- Job: a compound gear in a servo, turning on a fixed 1.5 mm pin directly above the motor. Heights are from the case underside, radii from the pin, in mm.
- Input: pinion of 11 teeth, module 0.3, 22.5°, shift +0.3; centres 9, Z 24 to 26.1; ratio 49:11.
- Output: wheel of 35 teeth, module 0.4, 22.5°, shift -0.25; centres 9, Z 32.6 to 35.4; ratio 3.5.
- A fixed hood round the pin must be straddled: radius 3.7, up to Z 25.7, then a 3.4 mm boss up to Z 28.3, on which the gear stands.
- A fixed boss above ends at Z 35.7.
- Another wheel lies below Z 24; a pinion turns at radius 5.85, above Z 26.5.
- Worst torque 0.06 N m, greased, damp air.
- 200,000 a year.

The input and output meshes are 6.6 mm apart in height, and a fixed hood stands where the wheel's hub would be. The gear is therefore a cup: the wheel is its rim, at Z 24.5 to 26, and the cup's 8 mm bore clears the hood. The outside is 10 mm across, which leaves a 1 mm wall and 0.85 mm to the neighbouring pinion.

A neck on the cup carries the 10-tooth output pinion. Its teeth push with 30 N, which over the 2.8 mm of mating face gives about 60 MPa. Damp plain PA6 would yield, so the gear is moulded in 30% glass-filled PA6.

It runs on the pin over 7.2 mm, from the boss to the pinion's top. That long bore, with 0.04 mm of play, keeps the wheel from tilting although it hangs below its bearing. Fillets ease the steps between wheel, cup and neck.

The part in CadQuery (millimetres):

```python
"""Second gear."""

import math
import cadquery as cq

LEAD_IN = 0.3
EDGE_R = 0.3
MEDIUM = (22.5, 0.3, -0.3, 0.15)
SLOW = (22.5, 0.25, -0.25, 0.1)
STAGE_2 = (0.3, 11, 49, MEDIUM)
STAGE_3 = (0.4, 10, 35, SLOW)
END_PLAY = 0.1
WHEEL_2, CUP_TOP, PINION_3 = (24.5, 26), 29.6, (32, 35.6)
CUP_BORE = 8
CUP_D = 10
CUP_HUB_D = 5.4
GEAR_BORE = 1.54
HOOD_BOSS_TOP = 28.3


def polar(radius, angle):
    return radius * math.cos(angle), radius * math.sin(angle)


def disc(z, diameter):
    return cq.Workplane("XY", origin=(0, 0, z)).circle(diameter / 2)


def rim(body, z, diameter):
    """The round edge at height z that is nearest to that diameter."""
    circles = body.edges("%CIRCLE").filter(lambda edge: edge.IsClosed() and abs(edge.Center().z - z) < 0.01)
    return min(circles.vals(), key=lambda edge: abs(2 * edge.radius() - diameter))


def teeth(z, module, count, form, shift):
    """An involute spur gear's section with round roots; a tooth stands on +X."""
    angle, backlash = math.radians(form[0]), form[3]
    pitch_r = module * count / 2
    base_r, tip_r, root_r = pitch_r * math.cos(angle), pitch_r + module * (1 + shift), pitch_r - module * (1.25 - shift)
    thickness = module * (math.pi / 2 + 2 * shift * math.tan(angle) - backlash / 2)
    form_r = max(base_r, root_r + 0.3 * module)
    radii, step = (form_r, (form_r + tip_r) / 2, tip_r), 2 * math.pi / count

    def half(r):
        roll = math.acos(base_r / r)
        return thickness / (2 * pitch_r) + math.tan(angle) - angle - math.tan(roll) + roll

    section = cq.Workplane("XY", origin=(0, 0, z)).moveTo(*polar(form_r, -half(form_r)))
    for k in range(count):
        mid = k * step
        rising, falling = ([polar(r, mid + side * half(r)) for r in radii] for side in (-1, 1))
        section = (
            section.threePointArc(rising[1], rising[2])
            .lineTo(*falling[2])
            .threePointArc(falling[1], falling[0])
            .threePointArc(polar(root_r, mid + step / 2), polar(form_r, mid + step - half(form_r)))
        )
    return section.close()


def pinion(z, stage):
    module, count, _, form = stage
    return teeth(z, module, count, form, form[1])


def wheel(z, stage):
    module, _, count, form = stage
    return teeth(z, module, count, form, form[2])


def pin_bore(foot, top):
    """A compound gear's running bore, with a lead-in at the end that meets the pin."""
    bore = disc(foot, GEAR_BORE).extrude(top - foot)
    return bore.union(disc(foot, GEAR_BORE + LEAD_IN).extrude(LEAD_IN, taper=30))


foot, seat = WHEEL_2[0], HOOD_BOSS_TOP + END_PLAY
gear = wheel(foot, STAGE_2).extrude(WHEEL_2[1] - foot)
# Cup that reaches down over the hood
gear = gear.union(disc(WHEEL_2[1], CUP_D).extrude(CUP_TOP - WHEEL_2[1], taper=1))
gear = gear.edges(">Z").fillet(2 * EDGE_R)
gear = gear.cut(disc(foot, CUP_BORE).extrude(seat - foot, taper=1))
gear = gear.union(disc(CUP_TOP, CUP_HUB_D).extrude(PINION_3[0] - CUP_TOP, taper=1))
gear = gear.newObject(
    [rim(gear, seat, CUP_BORE), rim(gear, CUP_TOP, CUP_HUB_D), rim(gear, WHEEL_2[1], CUP_D)]
).fillet(LEAD_IN)
gear = gear.union(pinion(PINION_3[0], STAGE_3).extrude(PINION_3[1] - PINION_3[0]))
gear = gear.cut(pin_bore(seat, PINION_3[1]))

result = gear
```
